Please design the rear closing panel for the long beam of a benchtop lab robot. It hides the drive and supports the rear of a plastic top cap.

Datum: the beam's rear face, its underside and its mid-length.

- Six M3 threaded pillars end 12 mm behind the beam, at 0 and ±480 mm along it, 16 and 49 mm up.
- The cap takes four M3 screws from behind, at ±180 and ±540 mm, 134 mm up. The cap's rear wall ends 11.7 mm behind the beam.
- The front cover's ends fold back on both sides. Their inner faces are at ±611 mm, and they end 13.5 mm behind the beam.
- The front cover's top edge is an arc, 136 mm up at the ends and 171 mm at the middle. The rear should match it.
- The column's top is level with the beam's underside.

It carries only itself and the cap. It is wiped with ethanol. 300 a year.

All the fixing points lie in one plane and the load is small, so this can be a flat panel without a bend.

I cut it from 1.5 mm aluminium 5052. On the 12 mm pillars its outer face comes at 13.5 mm, flush with the cover's folded ends, and its inner face clears the cap by 0.3 mm. Laser cutting makes the arched top without a form tool. Powder coat gives a surface that can be wiped.

The panel is 1,221 mm long, which leaves 0.5 mm at each end for paint and fitting. Its lower edge stands 0.5 mm above the column. The top follows the front cover's arc from 136 to 171 mm.

Ten 3.4 mm holes take the M3 screws: six to the pillars, four to the cap. The outermost cap holes still have about 8 mm of metal above them.

CAD program (build123d, mm):

```python
"""Beam back. Drawn where it stands in the robot: x = 0 is the beam's mid-length, its rear face is at y = 198.5 (y to the rear) and its underside at z = 351 (z up)."""

from collections import namedtuple
from build123d import *

LEFT, RIGHT, FRONT, BACK, DOWN, UP = (-1, 0, 0), (1, 0, 0), (0, -1, 0), (0, 1, 0), (0, 0, -1), (0, 0, 1)
UNDER = (Align.CENTER, Align.CENTER, Align.MAX)
CUT = Mode.SUBTRACT
WIDTH = 1225
BACK_Y = 252
SKIN = 1.5
WALL = 2.5
BASE_HALF, BASE_FRONT, BASE_Z, BASE_TOP, DECK_TOP = 283, -242, 36, 46, 49
WING_X = 350
BEARER_YS = (-185, 190)
SITE_PITCH, ROW_YS = 140, (-142, 15)
SITE_XS = [SITE_PITCH * (k - 2.5) for k in range(6)]
PEG_L = 8
NEST_X = 64.05
NEST_Y = 43.05
PLATE_L = 127.76
PLATE_W = 85.48
PLATE_R = 3.2
HOLDER_H = 6
CLIP_T = 0.5
CLIP_X = -43
CLIP_Y = -49.5
CLIP_HOLES = (8, 15)
CORNER_CLIP_HOLES = [(9.5, -0.5), (14, 4)]
FACE_Y = 136
COLUMN_TOP = 351
COLUMN_T = 2
COLUMN_SCREW_X = 272
COVER_BACK = 212
COVER_END_Z = 487
COVER_MID_Z = 522
ARCH_Z = 478
FAN_AT, INLET_AT, USB_AT, EARTH_AT = (194, 290), (215, 105), (215, 185), (170, 100)  # y, z on the column's left side
SUPPLY_AT, BOARD_AT, BOARD_L, BOARD_W, BOARD_T, BOARD_LIFT = (-110, 130), (90, 230), 170, 110, 1.6, 12
BOARD_HOLES = [(x * (BOARD_L / 2 - 5), y * (BOARD_W / 2 - 5)) for x in (-1, 0, 1) for y in (-1, 1)]
CAP_BACK = -229.5
TRACK_WEB = 4
TRACK_FLOOR = 51
TRACK_BACK = -208
ROLLER_D = 16
SWITCH_T = 6.4
RAIL_Z = 382
SEAT = 26.5
RAIL_PITCH = 40
CARRIAGE_H = 16
CARRIAGE_HOLES = 12.5
BEAM_LOW = COLUMN_TOP - RAIL_Z
BEAM_HIGH = 37
BEAM_D = 36
X_HALF, Y_HALF, Z_HALF, Z_UP = 500, 119, 80, 20
X_RAIL = 1080
Y_RAIL = 300
Z_RAIL = 220
X_PULLEY = 540
Y_PULLEY = 158
PULLEY_Y = 60
PULLEY_R = 6.11
BELT_T = 0.63
BELT_BACK = PULLEY_Y - PULLEY_R - BELT_T
MOUNT_T = 4
MOUNT_Y = 23
NEMA17_HOLES = 15.5
NEMA11_HOLES = 11.5
SADDLE_TOP = SEAT + 3
POST_X = 22.5
POSTS = [(16.5, 11), (-13.75, 7)]
SENSOR_Y = 21.5
LOCK_T = 0.8
CHAIN_Z = -22
CHAIN_R = 18
CHAIN_LINK = 10
CHAIN_WALL = 1.5
TOW_T = 2
BRIDGE_X = -392
BRIDGE_HALF = 32
BRIDGE_TOP = 484
Y_MID = -57
BRIDGE_BACK, SPINE_X = FACE_Y + SEAT - SADDLE_TOP, SEAT - BRIDGE_HALF
LEG_FRONT, LEG_BACK = -226, -216
ROOT_T = 8
HOOD_SEAM = 430
HEAD_Y = 35
HEAD_HALF = 57
HEAD_LEFT = -26
HEAD_SEAM = 642
HEAD_TOP = 659
FRAME_RIGHT = 51
FRAME_SEAT = 39
FRAME_STEP = 37
FRAME_RIB = 27
HEAD_X = BRIDGE_X + SPINE_X - SADDLE_TOP - FRAME_RIGHT
Z_MID = 462
Z_MOTOR = 612
Z_CHAIN_AT = (32, 430)
RAM_Z = 320
RAM_HALF = 46
RAM_PLATE = 17
RAM_RIGHT = FRAME_SEAT - CARRIAGE_H
RAM_TOP = 262
SHELF_Z = 33
SHELF_T = 8
NUT_SHELF_TOP = RAM_TOP - 3
LATCH_T = 2
SOLENOID_X = -13.5
SOLENOID_Y = -31
SOLENOID_Z = SHELF_Z - 8
RACK_Y = 26
RACK_T = 6
RACK_PITCH = 28
RACK_GAP = 47.5
HANGER_SLEEVE = 3
TOOL_Z = 185
TOOL_L = 92
TOP_T = 4
HANGER_Z = -13
HOOK_YS = (-27, 27)
BLOCK_TOP = -37
YOKE_T = 7
RETAINER_T = 2
STROKE = 22
EJECT = 4
EJECTOR_RODS = [(-6.5, 27), (6.5, -27)]
YOKE_Z = -TOP_T - YOKE_T
EJECTOR_HEAD = YOKE_Z - STROKE + EJECT - 3  # the yoke meets these heads near the end of its stroke


def frame(at, x_dir, z_dir):
    return Location(Plane(at, x_dir, z_dir))


def sites(way, points):
    return [Location(Plane(p, z_dir=way)) for p in points]


def square(half):
    return [(a, b) for a in (-half, half) for b in (-half, half)]


def rail_holes(length):
    count = (length - 12) // RAIL_PITCH + 1
    return [RAIL_PITCH * (k - (count - 1) / 2) for k in range(count)]


HERE, BRIDGE, HEAD = Location(), Pos(BRIDGE_X, 0, 0), Pos(HEAD_X, HEAD_Y, 0)
RAM = HEAD * Pos(0, 0, RAM_Z)
X_AXIS = frame((0, FACE_Y + SEAT, RAIL_Z), RIGHT, FRONT)
Y_AXIS = BRIDGE * frame((SPINE_X, Y_MID, RAIL_Z), FRONT, LEFT)
Z_AXIS = HEAD * frame((FRAME_SEAT, 0, Z_MID), UP, LEFT)
SLIDES = [X_AXIS * Pos(BRIDGE_X, 0, 0), Y_AXIS * Pos(Y_MID - HEAD_Y, 0, 0), Z_AXIS * Pos(Z_HALF - Z_UP, 0, 0)]
MOTORS = [X_AXIS * Pos(X_PULLEY, PULLEY_Y, 0), Y_AXIS * Pos(-Y_PULLEY, PULLEY_Y, 0)]
IDLERS = [X_AXIS * Pos(-X_PULLEY, PULLEY_Y, 0), Y_AXIS * Pos(Y_PULLEY, PULLEY_Y, 0)]
SENSORS = [X_AXIS * Pos(20 - X_HALF, SENSOR_Y, 0), Y_AXIS * Pos(10 - Y_HALF, SENSOR_Y, 0), Z_AXIS * Pos(Z_HALF, SENSOR_Y, 0)]
WINGS = [Pos(x, 0, 0) for x in (-WING_X, WING_X)]
GREY_SITES = [Pos(x, ROW_YS[0], DECK_TOP) for x in SITE_XS] + [Pos(354, 141, BASE_TOP + PEG_L)]  # the last is a spare, standing on its pegs
BLACK_SITES = [Pos(x, ROW_YS[1], DECK_TOP) for x in SITE_XS[1:]]
SEATED = Pos(NEST_X - PLATE_L / 2, NEST_Y - PLATE_W / 2, HOLDER_H)  # a plate against the back and right guides
CORNER = SEATED * Pos(PLATE_R - PLATE_L / 2, PLATE_R - PLATE_W / 2) * Rot(0, 0, -45) * Pos(0, -PLATE_R)  # its front left corner, y toward it
RACK = Pos(SITE_XS[0], RACK_Y, 0)
RACK_XS = [RACK_PITCH * (k - 2) for k in range(5)]
RACK_SIDES = [RACK * Rot(0, 0, turn) for turn in (0, 180)]
TOOLS = [RACK * Pos(x, 0, TOOL_Z) for x in RACK_XS[::2]] + [RAM]  # the one in use is left of the bridge
FAN = frame((COLUMN_T - BASE_HALF, *FAN_AT), BACK, RIGHT)
INLET, USB = (frame((-BASE_HALF, *at), FRONT, LEFT) for at in (INLET_AT, USB_AT))
EARTHS = [frame((COLUMN_T - BASE_HALF, *EARTH_AT), BACK, RIGHT), frame((-220, BACK_Y - COLUMN_T, 150), RIGHT, FRONT), frame((BASE_HALF - COLUMN_T, EARTH_AT[0], 200), FRONT, LEFT),
          frame((-100, FACE_Y + SKIN, BASE_TOP + 11), LEFT, BACK), Pos(-200, 160, BASE_TOP)]
SUPPLY = frame((SUPPLY_AT[0], BACK_Y - COLUMN_T, SUPPLY_AT[1]), LEFT, FRONT)
BOARD = frame((BOARD_AT[0], BACK_Y - BOARD_LIFT, BOARD_AT[1]), RIGHT, FRONT)
SWITCH = frame((2.5, BASE_FRONT + 14, BASE_Z - 3), RIGHT, DOWN)
ROLLER = BRIDGE * frame((0, LEG_FRONT, TRACK_FLOOR + ROLLER_D / 2), RIGHT, FRONT)
Chain = namedtuple("Chain", "place height width radius half spare at")
CHAINS = [Chain(X_AXIS * frame((0, BEAM_HIGH, CHAIN_Z), LEFT, BACK), 15, 22, CHAIN_R, X_HALF, CHAIN_LINK, -BRIDGE_X),
          Chain(Y_AXIS * frame((0, BEAM_HIGH, CHAIN_Z), RIGHT, BACK), 15, 22, CHAIN_R, Y_HALF, CHAIN_LINK, Y_MID - HEAD_Y),
          Chain(HEAD * frame((FRAME_SEAT, *Z_CHAIN_AT), UP, LEFT), 8, 11, (FRAME_SEAT - RAM_PLATE) / 2, Z_HALF, 22, Z_HALF - Z_UP)]
CHAIN_ENDS = [end for c in CHAINS for end in (c.place, c.place * Pos(c.at, 0, 2 * c.radius))]
Screws = namedtuple("Screws", "kind d length places frames")
CAP, BUTTON, SUNK, TAPPING = "ISO4762", "ISO7380", "ISO10642", "TAPPING"
CLEARANCE = {2: 2.4, 2.2: 2.5, 2.5: 2.9, 2.9: 3.3, 3: 3.4, 4: 4.5, 5: 5.5}
HEADS = {CAP: {2: (3.8, 2), 2.5: (4.5, 2.5), 3: (5.5, 3), 4: (7, 4), 5: (8.5, 5)}, BUTTON: {3: (5.7, 1.65), 4: (7.6, 2.2)}, TAPPING: {2.2: (4.2, 1.8), 2.9: (5.5, 2.4)}}


def screws(kind, d, length, way, points, frames=(HERE,)):
    return Screws(kind, d, length, sites(way, points), frames)


def on_axis(axis, points):
    return [(axis * Pos(p)).position for p in points]


LONG_SPACERS = sites(FRONT, [(x, FACE_Y + SEAT, z) for x, z in ((-597, 412), (574, 412), (-573, 367), (573, 367))]) + sites(LEFT, on_axis(Y_AXIS, [(x, -26, 0) for x in (-140, 0, 115)]))
SHORT_SPACERS = sites(BACK, [(x, FACE_Y + SEAT + BEAM_D, z) for x in (-480, 0, 480) for z in (367, 400)]) + sites(DOWN, [(x, 180, COLUMN_TOP) for x in (-545, -325, 325, 545)])
LONG_SPACER, SHORT_SPACER = 25, 12
SCREWS = {
    "Base screw": screws(SUNK, 5, 20, UP, [(x, y, BASE_TOP) for x in (-260, -60, 60, 260) for y in BEARER_YS]),
    "Wing screw": screws(SUNK, 5, 20, UP, [(x, y, BASE_TOP) for x in (-25, 25) for y in BEARER_YS], WINGS),
    "Deck screw": screws(SUNK, 3, 10, UP, [(x, y, DECK_TOP) for x in (-235, 235) for y in (-165, 40)]),
    "Wing deck screw": screws(SUNK, 3, 10, UP, [(x, y, DECK_TOP) for x in (-25, 25) for y in (-165, 40)], WINGS),
    "Column screw": screws(CAP, 5, 10, UP, [(x, y, BASE_TOP + COLUMN_T) for x in (-COLUMN_SCREW_X, COLUMN_SCREW_X) for y in (158, 236)]),
    "Beam screw": screws(CAP, 5, 10, DOWN, [(x, y, COLUMN_TOP - COLUMN_T) for x in (-COLUMN_SCREW_X, COLUMN_SCREW_X) for y in (173, 189)]),
    "Panel screw": screws(BUTTON, 4, 6, FRONT, [(x, FACE_Y, z) for x in (-257, 257) for z in (124, 276)]),
    "Back screw": screws(BUTTON, 4, 8, BACK, [(x, BACK_Y, z) for x in (-257, 257) for z in (70, 220, 330)]),
    "Supply screw": screws(BUTTON, 3, 4, DOWN, [(x, y, -COLUMN_T) for x in (-58.5, 58.5) for y in (-38.5, 38.5)], [SUPPLY]),
    "Board screw": screws(BUTTON, 3, 6, UP, [(x, y, BOARD_T) for x, y in BOARD_HOLES], [BOARD]),
    "Fan screw": screws(BUTTON, 4, 35, DOWN, [(x, y, -COLUMN_T) for x, y in square(25)], [FAN]),
    "Socket screw": screws(BUTTON, 3, 6, UP, [(x, 0, 0) for x in (-14, 14)], [USB]),
    "Base earth screw": screws(BUTTON, 4, 20, DOWN, [EARTHS[4].position + Vector(0, 0, BASE_Z - BASE_TOP)]),
    "X rail screw": screws(CAP, 3, 10, UP, [(x, 0, 5.5) for x in rail_holes(X_RAIL)], [X_AXIS]),
    "Y rail screw": screws(CAP, 3, 10, UP, [(x, 0, 5.5) for x in rail_holes(Y_RAIL)], [Y_AXIS]),
    "Z rail screw": screws(CAP, 3, 10, UP, [(x, 0, 5.5) for x in rail_holes(Z_RAIL)], [Z_AXIS]),
    "Chain screw": screws(BUTTON, 3, 6, UP, [(x, 0, CHAIN_WALL) for x in (-3.5, 3.5)], CHAIN_ENDS),
    "Sensor screw": screws(CAP, 2.5, 12, UP, [(x, 0, 7) for x in (-9, 9)], SENSORS),
    "Motor screw": screws(BUTTON, 3, 8, UP, [(x, y, MOUNT_T) for x, y in square(NEMA17_HOLES)], MOTORS),
    "Mount screw": screws(CAP, 4, 10, UP, [(x, MOUNT_Y - PULLEY_Y, MOUNT_T) for x in (-12, 12)], MOTORS),
    "X tension screw": screws(CAP, 4, 10, UP, [(x, MOUNT_Y - PULLEY_Y, MOUNT_T) for x in (12, 28)], IDLERS[:1]),
    "Y tension screw": screws(CAP, 4, 10, UP, [(x, MOUNT_Y - PULLEY_Y, MOUNT_T) for x in (-12, -28)], IDLERS[1:]),
    "Saddle screw": screws(CAP, 3, 8, UP, [(x, y, CARRIAGE_H + 4.5) for x, y in square(CARRIAGE_HOLES)], SLIDES[:2]),
    "Clamp screw": screws(CAP, 3, 12, BACK, [(x, BELT_BACK + 5 + TOW_T, 19.5) for x in (-8, 8)], SLIDES[:2]),
    "Post screw": screws(CAP, 4, 16, UP, [(x, y, SADDLE_TOP + ROOT_T) for x in (-POST_X, POST_X) for y, _ in POSTS], SLIDES[:2]),
    "Cover screw": Screws(BUTTON, 3, 6, [p * Pos(0, 0, LONG_SPACER + SKIN) for p in LONG_SPACERS] + [p * Pos(0, 0, SHORT_SPACER + SKIN) for p in SHORT_SPACERS], [HERE]),
    "Arch screw": screws(BUTTON, 3, 10, BACK, [(x, COVER_BACK, ARCH_Z + 7) for x in (-540, -180, 180, 540)]),
    "Track screw": screws(SUNK, 4, 12, UP, [(x, TRACK_BACK - 8, TRACK_FLOOR) for x in (-WING_X, -240, -80, 80, 240, WING_X)]),
    "Fascia screw": screws(TAPPING, 2.9, 12, BACK, [(x, BASE_FRONT + TRACK_WEB, 76) for x in range(-560, 561, 224)]),
    "Cap screw": screws(BUTTON, 3, 12, BACK, [(x, CAP_BACK, 87) for x in (-540, -180, 180, 540)]),
    "Bracket screw": screws(CAP, 3, 10, DOWN, [(x, BASE_FRONT + 14, BASE_Z - 3) for x in (-25, 25)]),
    "Switch screw": screws(CAP, 2, 10, UP, [(x, 0, SWITCH_T) for x in (-4.75, 4.75)], [SWITCH]),
    "Spine screw": screws(SUNK, 5, 16, DOWN, [(SPINE_X + x, y, COLUMN_TOP - ROOT_T) for x in (11, 26) for y in (83, 110)], [BRIDGE]),
    "Leg screw": screws(SUNK, 5, 20, FRONT, [(SPINE_X + BEAM_D / 2, LEG_FRONT, RAIL_Z + y) for y in (BEAM_LOW + 5, BEAM_HIGH - 5)], [BRIDGE]),
    "Roller screw": screws(CAP, 5, 25, UP, [(0, 0, 6)], [ROLLER]),
    "Nose screw": screws(TAPPING, 2.9, 19, BACK, [(x, LEG_BACK, 435) for x in (4, 20)], [BRIDGE]),
    "Crown screw": screws(TAPPING, 2.9, 8, DOWN, [(0, y, BRIDGE_TOP - SKIN) for y in (-190, -60, 60)], [BRIDGE]),
    "Hood screw": Screws(BUTTON, 3, 8, sites(RIGHT, [(BRIDGE_HALF, (LEG_FRONT + LEG_BACK) / 2, 424)]) + sites(LEFT, [(-BRIDGE_HALF, BRIDGE_BACK - ROOT_T / 2, HOOD_SEAM + 7)]), [BRIDGE]),
    "Z bracket screw": screws(CAP, 4, 12, LEFT, [(FRAME_SEAT - 5, y, Z_MOTOR + 15) for y in (-27, 27)], [HEAD]),
    "Z motor screw": screws(CAP, 3, 8, DOWN, [(x, y, Z_MOTOR - 5) for x, y in square(NEMA17_HOLES)], [HEAD]),
    "Housing screw": screws(BUTTON, 3, 8, BACK, [((FRAME_RIB + FRAME_STEP) / 2, HEAD_HALF, z) for z in (370, 490, 610)], [HEAD]),
    "Lid screw": screws(TAPPING, 2.9, 9.5, BACK, [(x, HEAD_HALF, HEAD_SEAM - 6) for x in (-12, 14)], [HEAD]),
    "Dome screw": screws(TAPPING, 2.9, 9.5, DOWN, [(HEAD_LEFT + 9, y, HEAD_TOP - WALL) for y in (-10, 10)], [HEAD]),
    "Ram screw": screws(BUTTON, 3, 10, UP, [(x, y, FRAME_SEAT - RAM_PLATE + LOCK_T) for x, y in square(CARRIAGE_HOLES)], SLIDES[2:]),
    "Foot screw": screws(SUNK, 3, 16, DOWN, [(RAM_PLATE + 3, y, 0) for y in (-34, 0, 34)], [RAM]),
    "Shelf screw": screws(SUNK, 4, 16, RIGHT, [(RAM_RIGHT, y, SHELF_Z + SHELF_T / 2) for y in (-30, 30)], [RAM]),
    "Nut shelf screw": screws(SUNK, 4, 16, RIGHT, [(RAM_RIGHT, y, NUT_SHELF_TOP - SHELF_T / 2) for y in (-14, 14)], [RAM]),
    "Nut screw": screws(CAP, 3, 10, UP, [(0, y, NUT_SHELF_TOP + 3.5) for y in (-8, 8)], [RAM]),
    "Actuator screw": screws(CAP, 2.5, 10, DOWN, [(x, y, SHELF_Z) for x, y in square(NEMA11_HOLES)], [RAM]),
    "Solenoid screw": screws(CAP, 3, 10, UP, [(SOLENOID_X, SOLENOID_Y + y, SHELF_Z + SHELF_T + LOCK_T) for y in (-7.5, 7.5)], [RAM]),
    "Latch screw": screws(CAP, 3, 6, BACK, [(SOLENOID_X, LATCH_T, SOLENOID_Z)], [RAM]),
    "Skirt screw": Screws(BUTTON, 3, 6, [p for side in (-1, 1) for p in sites((0, side, 0), [(RAM_PLATE + 3, side * (RAM_HALF + 1), z) for z in (60, 160)])], [RAM]),
    "Rack screw": screws(SUNK, 3, 12, DOWN, [(x, -RACK_GAP - RACK_T / 2, DECK_TOP) for x in (-42, -14, 14, 42)], RACK_SIDES),
    "Hook screw": screws(SUNK, 3, 8, DOWN, [(0, y, -TOP_T) for y in HOOK_YS], TOOLS),
    "Retainer screw": screws(BUTTON, 3, 8, UP, [(x, y, BLOCK_TOP + RETAINER_T) for x, y in ((-6.5, 9), (6.5, -9))], TOOLS),
    "Ejector screw": screws(CAP, 3, 45, UP, [(x, y, EJECTOR_HEAD) for x, y in EJECTOR_RODS], TOOLS),
    "Block screw": Screws(SUNK, 3, 16, [p for side in (-1, 1) for p in sites((0, side, 0), [(side * 6.5, side * TOOL_L / 2, -55)])], TOOLS),
    "Hanger screw": Screws(CAP, 3, 10, [p for side in (-1, 1) for p in sites((0, side, 0), [(0, side * (TOOL_L / 2 + HANGER_SLEEVE), HANGER_Z)])], TOOLS),
    "Grey clip screw": screws(TAPPING, 2.2, 5, UP, on_axis(CORNER, [(x, y, CLIP_T) for x, y in CORNER_CLIP_HOLES]), GREY_SITES),
    "Black clip screw": screws(TAPPING, 2.2, 5, UP, [(CLIP_X - x, CLIP_Y, HOLDER_H + CLIP_T) for x in CLIP_HOLES], BLACK_SITES),
}


def bore(places, d, depth):
    with Locations(*places):
        Cylinder(d / 2, depth, align=UNDER, mode=CUT)


def places(name, own=None):
    """Where these screws sit: in their own frame, or all of them as seen from the frame own."""
    s = SCREWS[name]
    return s.places if own is None else [own.inverse() * f * p for f in s.frames for p in s.places]


def clear(*names, own=None, counterbore=0):
    for name in names:
        s, at = SCREWS[name], places(name, own)
        bore(at, CLEARANCE[s.d], s.length)
        if s.kind == SUNK:
            with Locations(*at):
                Cone(0, 1.12 * s.d, 1.12 * s.d, align=UNDER, mode=CUT)
        if counterbore:
            bore([p * Pos(0, 0, counterbore) for p in at], HEADS[CAP][s.d][0] + 1, counterbore)


def arched(half, straight_z, end_z, mid_z, y0, y1):
    """A wall across x with one straight and one arched edge."""
    with BuildPart() as wall:
        with BuildSketch(Plane.XZ.offset(-y0)):
            with BuildLine():
                Polyline((-half, end_z), (-half, straight_z), (half, straight_z), (half, end_z))
                ThreePointArc((half, end_z), (0, mid_z), (-half, end_z))
            make_face()
        extrude(amount=y1 - y0, dir=BACK)
    return wall.part


with BuildPart() as back:
    add(arched(WIDTH / 2 - SKIN - 0.5, COLUMN_TOP + 0.5, COVER_END_Z, COVER_MID_Z, COVER_BACK - SKIN, COVER_BACK))
    clear("Cover screw", "Arch screw")

result = back.part
```
